A claw of a folding grappling hook needs a hinge pin that can never fall out or work loose in water and grit. The claw is 5 mm thick with a 7 mm hole. It swings between two 304 sheet wings, each 2.5 mm thick, whose inner faces must stay 5.4 mm apart so that the claw is never pinched. One wing has a 7 mm hole and the other a 5.5 mm hole. Outside, each wing is flat for 8.5 mm round the hole's centre. With the hook caught by one point, the claw pushes on the pin with 6 kN, shared by the two wings. The yearly need is 12,000.

A rivet cannot work loose, but a plain one would squeeze the fork onto the claw as it is set. So this is a shoulder rivet. Its 6.8 mm shank is 7.9 mm long, through the near wing and across the fork, and its end bears on the far wing. Only the 5.5 mm tail passes through there, and it is upset outside to 8 mm across and 4 mm high. The claw turns on the shank with 0.2 mm of play.

At 12,000 a year, cold heading from 304 wire pays, and the wire is soft enough to rivet. The head is 12 mm across and 2.4 mm thick, with its rim rounded to 0.7 mm. The tail is the thinnest section: 3000 N / 23.8 mm² = 126 MPa in shear. That is about where annealed 304 yields, and the pin bends as well, so it relies on hardening from cold work, and a pull test must prove it.

The part in CadQuery (millimetres):

```python
"""Pin."""

import cadquery as cq

SHEET = 2.5
SLOT = 5.4
HEAD_D, HEAD_H, HEAD_R = 12, 2.4, 0.7
TAIL_D, TAIL_H, TAIL_R = 8, 4, 0.3
PIN_HOLE, TAIL_HOLE, PIN_PLAY = 7, 5.5, 0.2

pin = (
    cq.Workplane("XY")
    .circle(HEAD_D / 2)
    .extrude(HEAD_H)
    .edges("%CIRCLE")
    .fillet(HEAD_R)
    .faces("<Z")
    .workplane()
    .circle((PIN_HOLE - PIN_PLAY) / 2)
    .extrude(SHEET + SLOT)
    # The tail, as set: it fills its hole and is upset over the far wing
    .faces("<Z")
    .workplane()
    .circle(TAIL_HOLE / 2)
    .extrude(SHEET)
    .faces("<Z")
    .workplane()
    .circle(TAIL_D / 2)
    .extrude(TAIL_H)
    .faces("<Z")
    .edges()
    .fillet(TAIL_R)
)

result = pin
```
